- Job: join the air outlet under a removable dust bin to the inlet of the blower below it, in a small floor robot.
- Blower inlet: a 28 mm hole in a flat face 36.4 mm across.
- Bin outlet: a 28 mm hole on the same axis, in a flat face 2.7 mm above the blower's.
- Between them the housing has a clear hole of 42 mm.
- Suction inside is up to about 300 Pa; the air is filtered and dry.
- The bin is lifted straight off for emptying and must seal again each time. The push on it may not exceed 3 N in all. That includes a second seal of the same foam, squeezed equally, at the bin's air inlet, where it bears on a rim of about 190 mm².
- Quantity: 200,000 a year.

Air that leaks in here never comes through the bin, and the blower has little to spare. At 300 Pa a light touch is enough to seal, so a soft foam ring does the job.

The hole is 28 mm, equal to both openings, so the ring does not narrow the flow. The outside is 36 mm, which uses nearly the whole flat face and leaves 3 mm to the housing's hole. The free thickness is 4 mm; in the 2.7 mm gap it is squeezed by a third, which takes up moulding tolerances in the stack. Its area is π/4 × (36² − 28²) = 402 mm², so at an assumed 5 kPa it pushes with 2 N. The inlet's seal adds 190 mm² × 5 kPa, or 1 N. Together they just reach the 3 N allowed, so the foam bought may not press harder than 5 kPa at this squeeze.

It is die-cut from adhesive-backed sheet. The adhesive side goes on the blower, where the ring stays centred while the bin comes and goes.

The model, in CadQuery:

```python
"""Eye seal."""

import cadquery as cq

SEAL_T = 4
EYE_D = 28

result = (
    cq.Workplane("XY")
    .circle((EYE_D + 8) / 2)
    .circle(EYE_D / 2)
    .extrude(SEAL_T)
)
```
